A rover's soil hopper turns 135° rearward about a hinge to empty. This part closes one side of it and joins the hopper's pan to a lifting arm. Datum: hinge axis, x rearward, z up, in mm.

- Pan: floor underside from (8, 22) up to (−475, 128); rear wall at x 8; rim at z 158.
- M4 bolts into the pan's flanges: (−437, 138), (−386, 127), (−67, 57), (−20, 47), (−10, 80), (−10, 136).
- M5 screws into the arm: (−130, 21), (−92, 21), (−54, 20). Peak torque 78 N m.
- A fixed cross member fills x −10 to 10 below z −17.
- At full tip the part must cover the centre of a proximity switch at (60, −63), whose face is 4 mm outboard of the arm and whose range is 4 mm.
- The frame rail is 14 mm outboard of the arm.
- Abrasive soil, 46 kg when heaped. Two a year.

With 14 mm to the rail and a switch 4 mm away, the side has to be thin and flat. I use 2 mm 5052-H32, laser cut, which passes the switch at 2 mm. The edges are chamfered and the sheet is powder coated.

The arm's torque goes through three screws over 76 mm. The end ones carry about 78 / 0.076 = 1,030 N, which presses on the 2 mm sheet with 103 MPa, about half its yield strength.

The lower edge follows the floor, 2 mm below its underside, except over the front 82 mm, where it runs flatter and ends 14 mm below. Near the hinge it drops to z 11 to take in the arm's screws.

The rear edge stands at x 8, flush with the pan, and at 135° it covers the centre of the switch. A square heel there would swing into the cross member. Cutting it back 15 mm at 45° leaves nearly 3 mm.

With no bends, the same sheet turned over serves the other side.

The model, in OpenSCAD:

```openscad
// Hopper side, drawn flat: x points rearward, y up, and the hinge axis lies at (460, 292). Its eased heel passes the cross member.

$fn = 96;

function polar(length, angle, start = [0, 0]) = start + length * [cos(angle), sin(angle)];

// ISO 273 medium
CLEAR_4 = 4.5;
CLEAR_5 = 5.5;
POST_X = 460;
HINGE = [POST_X, 292];
HOPPER_FRONT = -15;
HOPPER_REAR = 468;
HOPPER_RIM = 450;
HOPPER_T = 2;
RAMP_ANGLE = 12.4;
RAMP_LOW = 314;
NOSE_Z = 406;
NOSE_X = 67;
FOOT_X = 308;
FOOT_Z = 303;
HEEL = 15;
PAN_BOLT_UP = 18;
PAN_BOLT_XS = [19, 70, 389, 436];
WALL_BOLT_ZS = [372, 428];

// Height of the hopper floor's underside.
function ramp(x) = RAMP_LOW + (HOPPER_REAR - x) * tan(RAMP_ANGLE);

PAN_BOLTS = concat(
    [for (x = PAN_BOLT_XS) polar(PAN_BOLT_UP, 90 - RAMP_ANGLE, [x, ramp(x)])],
    [for (z = WALL_BOLT_ZS) [HOPPER_REAR - PAN_BOLT_UP, z]]
);
ARM_BOLTS = [[-130, 21], [-92, 21], [-54, 20]];

// Round holes, to be cut from a profile.
module punch(spots, d) {
    for (spot = spots)
        translate(spot)
            circle(d = d);
}

// A polygon with round corners, inner and outer.
module outline(points, radius) {
    offset(r = radius)
        offset(r = -2 * radius)
            offset(delta = radius)
                polygon(points);
}

corners = [
    [HOPPER_FRONT, NOSE_Z],
    [NOSE_X, ramp(NOSE_X) - 2],
    [FOOT_X, ramp(FOOT_X) - 2],
    [FOOT_X, FOOT_Z],
    [HOPPER_REAR - HEEL, FOOT_Z],
    [HOPPER_REAR, FOOT_Z + HEEL],
    [HOPPER_REAR, HOPPER_RIM],
    [HOPPER_FRONT, HOPPER_RIM]
];

module side() {
    linear_extrude(height = HOPPER_T)
        difference() {
            outline(corners, 3);
            punch(PAN_BOLTS, CLEAR_4);
            punch([for (p = ARM_BOLTS) HINGE + p], CLEAR_5);
        }
}

side();
```
